- Closes the belt inspection window in the front of a robot's cast base, and comes off for service.
- Datum: the base's upright axis, x forward, z up from the floor.
- The cast front is faceted. In plan its corners lie at (72, 0), (69.6, ±18), (56.2, ±40) and (35.8, ±56).
- Window: 64 wide, from z = 126 to 160.
- M3 threads, square to the outermost facets, at (48.3, ±46.2), at z = 120 and 154.
- No load but handling and knocks. Dry indoor cell, IP30. It is in plain view.
- 1,200 a year.

A moulding could follow the facets, but it would need a tool for a piece that folded sheet does as well. I use 1.5 mm DC01, laser cut and then painted.

Five upright bends take the sheet round the front: 15° in the middle, then 24° and 20° on each side. All run the same way and parallel, so a press brake makes them with one set-up of tools. The inside radius equals the sheet thickness.

The cover runs from z = 115 to 172, which overlaps the window by 11 below and 12 above. On each outer facet it ends in a 15 mm flap. The screw holes lie 5 from the flap's edge and 10 from the bend, so bending does not pull them oval. Four Ø3.4 holes are enough, and the visible middle stays plain.

The part in CadQuery (millimetres):

```python
"""Front cover."""

import math
import cadquery as cq

UP = cq.Vector(0, 0, 1)
CLEARANCE = {2.5: 2.9, 3: 3.4, 4: 4.5, 5: 5.5, 8: 9}
DRAFT = math.tan(math.radians(1.2))
SHEET = 1.5
BASE_WIDTH = 112
BASE_NOSE = [(0, 72), (18, 70), (40, 57), (BASE_WIDTH / 2, 37)]  # y, x of the front's facets
FRONT_COVER, FRONT_FLAP, FRONT_SCREW_EDGE = (115, 172), 15, 5  # from z, to z; its length on the outer facets; screws from its edges
FRONT_SCREWS_Z = (120, 154)  # the upper pair lies below other threads, whose holes run down into the cast base from its top to z = 159


def front_line(out):
    """The front cover's line in plan, so far outside the cast facets, from its left edge to its right."""
    half = [cq.Vector(x - y * DRAFT, y) for y, x in BASE_NOSE]
    half[-1] = half[-2] + (half[-1] - half[-2]).normalized() * FRONT_FLAP
    points = half[:0:-1] + [cq.Vector(point.x, -point.y) for point in half]
    normals = [UP.cross(b - a).normalized() for a, b in zip(points, points[1:])]
    return [point + (m + n) * (out / (1 + m.dot(n))) for point, m, n in zip(points, normals[:1] + normals, normals + normals[-1:])]


def front_flaps():
    """The two outer facets, each with its origin on the line of the cover's screws, at half its height."""
    line = front_line(0)
    for edge, bend, side in ((line[0], line[1], 1), (line[-1], line[-2], -1)):
        along = (bend - edge).normalized()
        origin = edge + along * FRONT_SCREW_EDGE + UP * (sum(FRONT_COVER) / 2)
        yield cq.Plane(origin, xDir=UP, normal=UP.cross(along) * side)


FRONT_SCREWS, FRONT_GAP = [(z - sum(FRONT_COVER) / 2, 0) for z in FRONT_SCREWS_Z], 0.04

inner, outer = front_line(FRONT_GAP), front_line(FRONT_GAP + SHEET)
sheet = (
    cq.Workplane("XY")
    .workplane(offset=FRONT_COVER[0])
    .polyline(inner + outer[::-1])
    .close()
    .extrude(FRONT_COVER[1] - FRONT_COVER[0])
)
for line, radius in ((inner, SHEET), (outer, 2 * SHEET)):
    middles = [(bend + UP * (sum(FRONT_COVER) / 2)).toTuple() for bend in line[1:-1]]
    bends = [sheet.edges("|Z").edges(cq.selectors.NearestToPointSelector(middle)).val() for middle in middles]
    sheet = sheet.newObject(bends).fillet(radius)
for flap in front_flaps():
    sheet = sheet.cut(cq.Workplane(flap).pushPoints(FRONT_SCREWS).circle(CLEARANCE[3] / 2).extrude(2 * SHEET))

result = sheet
```
